Each pole of a drone's battery needs a conductor that gathers two cells and passes their current to the pack lead, so 200 a year for 100 batteries. Put the datum midway between the two cell axes, which are 10.9 mm to either side: the lead's solder ferrule, with a flange 5.2 mm across, stands beside the outer cell at 24.7 mm, on the cells' line at one pole and 4.5 mm off it at the other. A thin sensing wire is soldered on between the two cell axes. At the plus pole the strip crosses the rims of the cells' cans, which are their minus; a fish-paper ring, 19.8 mm across with an 11 mm hole, lies flush round each plus end and insulates them. The current is 12 A in hover and 80 A at peak. Beyond the ferrule the case wall is 29.4 mm from the datum, but its rounded inside corner comes in to 28.6 mm at the strip's outer face. The other pole's cells, 21.5 mm in diameter, lie 23.5 mm away across the strip, and 0.75 mm is free over the cell ends, 0.3 mm of it for insulating paper.

The ferrule can't sit on a cell end, so the strip runs on past the outer cell as a tab. It ends 27.4 mm from the datum: enough to carry the ferrule's whole flange, and 1.2 mm short of the case wall where its corner rounds in.

The strip is 15 mm wide and 45.8 mm long. That width holds the flange even at the pole where it stands 4.5 mm off the line, so one shape serves both poles, and it leaves 8.5 mm to the other pole's strip and 5.25 mm to its cells.

The tab is the tightest section, because both cells' current meets there: 80 A through 15 x 0.3 = 4.5 mm² is 18 A/mm². Over the 13.8 mm from the outer cell's axis to the ferrule that makes about 0.34 W at peak and under 0.01 W in hover, which copper bears.

At 0.3 mm thick it clears the case with its paper on and can be laser-welded to the cells. It is laser-cut from strip, with 3 mm corners and brushed edges.

CAD program (build123d, mm):

```python
"""Terminal link."""

from build123d import *

CELL_PITCH = 21.8
LAYER_PITCH = 23.5
LINK_T = 0.3
LINK_W = 15
LINK_TAB = 9
ADD = Mode.ADD


def outline(points):
    """A face through (x, y) or (x, y, corner radius)."""
    if sum(a[0] * b[1] - a[1] * b[0] for a, b in zip(points, points[1:] + points[:1])) < 0:
        points = points[::-1]
    with BuildSketch() as sketch:
        Polygon(*[p[:2] for p in points], align=None)
        for x, y, radius in (p for p in points if len(p) == 3):
            fillet(sketch.vertices().sort_by_distance((x, y, 0))[0], radius)
    return sketch.sketch


def prism(sketch, start, end, mode=ADD, plane=Plane.XY):
    """Extrudes a sketch, or an outline's points, between two offsets of a plane."""
    sketch = outline(sketch) if isinstance(sketch, list) else sketch
    extrude(plane.offset(start) * sketch, amount=end - start, dir=plane.z_dir, mode=mode)


def link_outline(columns, rows, tab=0):
    """A strip over the ends of columns x rows cells, round the middle of them; a tab runs on toward +x."""
    x, y = ((columns - 1) * CELL_PITCH + LINK_W) / 2, ((rows - 1) * LAYER_PITCH + LINK_W) / 2
    return [(-x, -y, 3), (x + tab, -y, 3), (x + tab, y, 3), (-x, y, 3)]


def cell_link(*shape):
    with BuildPart() as link:
        prism(link_outline(*shape), 0, LINK_T)
    return link.part


TERMINAL_LINK = (2, 1, LINK_TAB)

result = cell_link(*TERMINAL_LINK)
```
